This part turns a vehicle's load deck. It is bolted to the outer ring of a slewing bearing and driven by a pinion beside it. Heights count from the bearing's upper face.

- Bearing ring: 210 mm outside, 25 mm high, with twelve M8 × 25 screws coming up on a 187 mm circle, every 30° from 0°, and standing 8.6 mm out of it.
- Pinion: module 2, 21 teeth, 20°, axis 135 mm from the centre, teeth from −10.5 to +11.5 mm.
- A sheet skirt and the deck are clamped on top by eight M8 screws on the same circle, at 15°, 75°, 105°, 165°, 195°, 255°, 285° and 345°, which reach 11 mm in. Two 8 mm dowels stand at 45° and 225°.
- The skirt is wider than the gear and must clear the teeth.
- Room: −13 to +14 mm; the middle 150 mm stays open for cameras and leads.
- Torque: 160 N m, 300 at peak.
- 200 a year.

A pinion of 21 teeth at 135 mm asks for 114 teeth, a pitch circle of 228 mm. The bearing is 210 mm wide, so the toothed rim can reach down round it. That puts the 20 mm face from −9.5 to +10.5 mm, inside the pinion's, and keeps the stack low. The rim is 6.5 mm thick under the tooth roots. A bore of 210 mm, the bearing's own size, would leave no play, and the ring might not go on. So the rim is bored to 210.03 to 210.06 mm, and drawn at the middle of that, which still centres the gear on the bearing.

The plate over the bearing is 12.5 mm thick, enough for the deck's 11 mm of thread. It stands 2 mm above the teeth, which holds the skirt clear of them.

At 300 N m the teeth carry 300 / 0.114 = 2.6 kN. Over 20 mm of module 2, with a form factor of 0.45, that is about 147 MPa. Quenched and tempered 42CrMo4 takes this without hardening after hobbing, so the ring stays round.

All twenty screw holes are tapped through on one circle, and the dowel holes are reamed to 7.97 mm to grip their pins. The bore is 158 mm.

CAD program (build123d, mm):

```python
"""Ring gear. It lies on the slewing bearing's outer ring at z = 0, and its rim reaches down round it."""

from math import acos, cos, degrees, pi, radians, sin, tan
from build123d import *

MODULE = 2
BACKLASH = 0.1
GEAR_FACE = 20
RING_TEETH = 114
SLEW_BEARING = (90, 210, 25, 147.5, 12, 112, 187, 8, 8.6)
DOWEL_SEAT = 7.97
RING_T, RING_CROWN, RING_BORE = 12.5, 2, 158
RING_DROP = GEAR_FACE + RING_CROWN - RING_T
RIM_PLAY = 0.045  # the rim is bored to 210.03 to 210.06, so that it slides over the bearing and centres on it
DECK_SCREW_ANGLES = (15, 75, 105, 165, 195, 255, 285, 345)
DECK_DOWEL_ANGLES = (45, 225)
UP, DOWN = (Align.CENTER, Align.CENTER, Align.MIN), (Align.CENTER, Align.CENTER, Align.MAX)
SIDES = (1, -1)


def polar(radius, angle, centre=(0, 0)):
    return centre[0] + radius * cos(radians(angle)), centre[1] + radius * sin(radians(angle))


def ring(circle, count, start=0, centre=(0, 0)):
    """Evenly spaced points on a bolt circle."""
    return [polar(circle / 2, start + 360 * k / count, centre) for k in range(count)]


def gear_outline(teeth):
    """Involute spur teeth of 20 degrees, one of them centred on +x."""
    pitch, angle = MODULE * teeth / 2, radians(20)
    base, tip, root = pitch * cos(angle), pitch + MODULE, pitch - 1.25 * MODULE
    foot = max(base, root)

    def half_tooth(radius):
        roll = acos(min(base / radius, 1))
        return degrees((pi * MODULE / 2 - BACKLASH) / (2 * pitch) + tan(angle) - angle - tan(roll) + roll)

    with BuildSketch() as outline:
        with BuildLine():
            edges = []
            for k in range(teeth):
                middle = 360 * k / teeth
                for way in SIDES:
                    flank = [polar(r, middle + way * half_tooth(r)) for r in (foot, pitch, tip)]
                    edges.append(Edge.make_three_point_arc(*flank))
                    if foot > root:
                        edges.append(Edge.make_line(flank[0], polar(root, middle + way * half_tooth(foot))))
                edges.append(Edge.make_line(polar(tip, middle - half_tooth(tip)), polar(tip, middle + half_tooth(tip))))
                edges.append(Edge.make_line(polar(root, middle + half_tooth(foot)), polar(root, middle + 360 / teeth - half_tooth(foot))))
            add(edges)
        make_face()
    return outline.sketch


SLEW_OUTER_SCREWS = ring(SLEW_BEARING[6], SLEW_BEARING[4])
DECK_SCREWS = [polar(SLEW_BEARING[6] / 2, a) for a in DECK_SCREW_ANGLES]
DECK_DOWELS = [polar(SLEW_BEARING[6] / 2, a) for a in DECK_DOWEL_ANGLES]

with BuildPart() as gear:
    with BuildSketch(Plane.XY.offset(-RING_DROP)):
        add(gear_outline(RING_TEETH))
    extrude(amount=GEAR_FACE)
    Cylinder(SLEW_BEARING[1] / 2, RING_T, align=UP)
    Cylinder((SLEW_BEARING[1] + RIM_PLAY) / 2, RING_DROP, align=DOWN, mode=Mode.SUBTRACT)
    Hole(RING_BORE / 2)
    with Locations(*SLEW_OUTER_SCREWS, *DECK_SCREWS):
        Hole(4)
    with Locations(*DECK_DOWELS):
        Hole(DOWEL_SEAT / 2)

result = gear.part
```
